Background: the cast-iron turret of a robot carries a pin that strikes a fixed post when the first axis overruns.

Requirements, with heights measured down from the turret's underside:
- Pin axis parallel to the turning axis, 142 mm from it
- About 45 mm of solid iron above the underside to hold the pin
- The post is 20 mm wide. Its top is 3 mm down, and its feet begin 38 mm down. The heads of the screws on the feet reach up to 26 mm down; the pin must touch neither feet nor heads
- Contact between 170° and 174° from mid-travel, each way
- Force at contact 17.3 kN, from either side, with no lasting bend
- The pin must not work loose or drop out, as the robot may hang either way up
- Indoor use, 1,500 pieces a year

A cylinder with a shallow flat along one side does the job. It is 20 mm in diameter and 55 mm long, turned from tempered 42CrMo4, ground and blackened. Of its length 35 mm sits in the turret and 20 mm stands out. It overlaps the post by 17 mm and stays 18 mm clear of the feet and 6 mm clear of the screw heads on them.

The force acts 11.5 mm below the socket's mouth. Bending is 17,300 × 11.5 / 785 = 253 MPa, far below this steel's yield. The iron at the mouth sees about 147 MPa of pressure, which grey iron bears in compression.

With a 20 mm post, this diameter puts contact at 172°. The pin is ground to 20.04 mm for a 20 mm bore, so the press fit alone holds it and no thread weakens the loaded section. Both ends have a 0.6 mm chamfer to start the press.

The socket is blind, and a fully round pin would shut in air and pressing oil, which can hold it off the floor or strain the iron. A flat 0.5 mm deep, milled along the whole length, lets them out. The pin is pressed in with the flat toward the turning axis, where it never meets the post. The flat takes a tenth of the fit's grip, and hardly changes the bending stress, as it lies where bending strains the pin least.

The model, in CadQuery:

```python
"""Stop pin. z = 0 is the end inside the turret, and z runs down out of it; the turret's underside lies at z = 35. x points away from the turning axis."""

import cadquery as cq

LEAD = 0.6  # lead-in chamfer
VENT = 0.5  # depth of the flat that lets air and oil out of the blind socket


def stop_pin(d, length):
    return cq.Workplane("XY").circle(d / 2).extrude(length).faces("<Z or >Z").edges().chamfer(LEAD)


def vent_flat(d, length):
    """A flat along the whole pin, on the side toward the turning axis, where the post never strikes."""
    return (
        cq.Workplane("XY", origin=(-d / 2 - 1, 0, 0))
        .box(1 + VENT, d, length, centered=(False, True, False))
    )


def make_stop_pin(d, deep, proud):
    d, length = 1.002 * d, deep + proud  # u6
    return stop_pin(d, length).cut(vent_flat(d, length))


result = make_stop_pin(d=20, deep=35, proud=20)
```
